This gear carries the drive between two gears that share one axle in a small car's gearbox, and together the two meshes must slow it 4 to 1. It runs on a steel pin, 2 mm across, 11.25 mm from that axle. Heights are along the pin from the housing's joint. The driving pinion has 15 teeth between 0.9 and 5.0 mm; the driven gear has 30 between 5.1 and 7.4 mm. Both are module 0.5 and 20 degrees, shifted +0.2 and -0.2 module, with addenda of 1.1 and 1.2. Another gear on the pin ends at 3.05 mm, and the housing begins at 7.85 mm. A held wheel loads this gear with 39 N mm; otherwise it turns at about 220 rpm in grease. Make 100,000 yearly.

The centre distance settles the teeth: 2 x 11.25 / 0.5 = 45 in each mesh, so a wheel of 30 meets the 15-tooth pinion and a pinion of 15 meets the 30-tooth gear. Each mesh halves the speed.

One acetal moulding carries both. The wheel runs from 3.2 to 4.7 mm and passes 0.4 mm under the driven gear. The pinion goes on to 7.7 mm and overlaps that gear's full 2.3 mm face.

The pinion's teeth are the critical ones. At the tip, 39 / 4.4 = 8.9 N acts 1.28 mm above a root 0.77 mm thick. That is about 50 MPa if one tooth takes it all, against a yield near 65, and it occurs only with a held wheel. Shifting the pinion out by 0.2 module thickens those teeth.

The bore is 2.1 mm, for 0.1 mm of running play, and 4.5 mm long.

The part in CadQuery (millimetres):

```python
"""Third gear."""

import math
import cadquery as cq

LEAD_IN = 0.3
MODULE, PRESSURE, BACKLASH = 0.5, math.radians(20), 0.1
SLOW_PINION, SLOW_WHEEL, SLOW_SHIFT = 15, 30, 0.2
ADDENDUM = {SLOW_PINION: 1.1, SLOW_WHEEL: 1.2}
TIP_ROOM = 0.25
PIN_D = 2
PIN_RUN_PLAY = 0.1
THIRD_Z = (3.2, 4.7, 7.7)


def polar(r, angle):
    return r * math.cos(angle), r * math.sin(angle)


def involute(angle):
    return math.tan(angle) - angle


def half_tooth(teeth, shift, r):
    """Half the angle that a tooth takes at the radius r, less its share of the backlash."""
    pitch = MODULE * teeth / 2
    base = pitch * math.cos(PRESSURE)
    thick = MODULE * (math.pi / 2 + 2 * shift * math.tan(PRESSURE)) - BACKLASH / 2
    return thick / (2 * pitch) + involute(PRESSURE) - involute(math.acos(min(base / r, 1)))


def tip_radius(teeth, shift):
    return MODULE * (teeth / 2 + shift + ADDENDUM[teeth])


def gear_outline(teeth, shift, mate, z):
    """Involute teeth at the height z, one of them on +x, deep enough for a mate with that many teeth."""
    pitch = MODULE * teeth / 2
    root, tip = pitch + MODULE * (shift - ADDENDUM[mate] - TIP_ROOM), tip_radius(teeth, shift)
    start = max(pitch * math.cos(PRESSURE), root)
    middle = (start + tip) / 2
    a_start, a_middle, a_tip = (half_tooth(teeth, shift, r) for r in (start, middle, tip))
    step = 2 * math.pi / teeth
    outline = cq.Workplane("XY", origin=(0, 0, z)).moveTo(*polar(root, -a_start))
    for k in range(teeth):
        mid = k * step
        if start > root:
            outline = outline.lineTo(*polar(start, mid - a_start))
        outline = (
            outline
            .threePointArc(polar(middle, mid - a_middle), polar(tip, mid - a_tip))
            .threePointArc(polar(tip, mid), polar(tip, mid + a_tip))
            .threePointArc(polar(middle, mid + a_middle), polar(start, mid + a_start))
        )
        if start > root:
            outline = outline.lineTo(*polar(root, mid + a_start))
        outline = outline.threePointArc(polar(root, mid + step / 2), polar(root, mid + step - a_start))
    return outline.close()


def pinion_teeth(teeth, shift, mate, back, end):
    """Teeth from the height back up to the height end, where they are chamfered to slide into mesh."""
    length, tip = end - back, tip_radius(teeth, shift)
    cone = cq.Solid.makeCone(tip - LEAD_IN + length, tip - LEAD_IN, length, pnt=cq.Vector(0, 0, back))
    return gear_outline(teeth, shift, mate, back).extrude(length).intersect(cq.Workplane(obj=cone))


def compound_gear(wheel, shift, mate, levels):
    under, step, top = levels
    return (
        gear_outline(wheel, -shift, mate, under)
        .extrude(step - under)
        .union(pinion_teeth(SLOW_PINION, SLOW_SHIFT, SLOW_WHEEL, step, top))
    )


bore = PIN_D + PIN_RUN_PLAY
result = (
    compound_gear(SLOW_WHEEL, SLOW_SHIFT, SLOW_PINION, THIRD_Z)
    .faces(">Z")
    .workplane(origin=(0, 0, THIRD_Z[2]))
    .cskHole(bore, bore + 2 * LEAD_IN, 90)
)
```
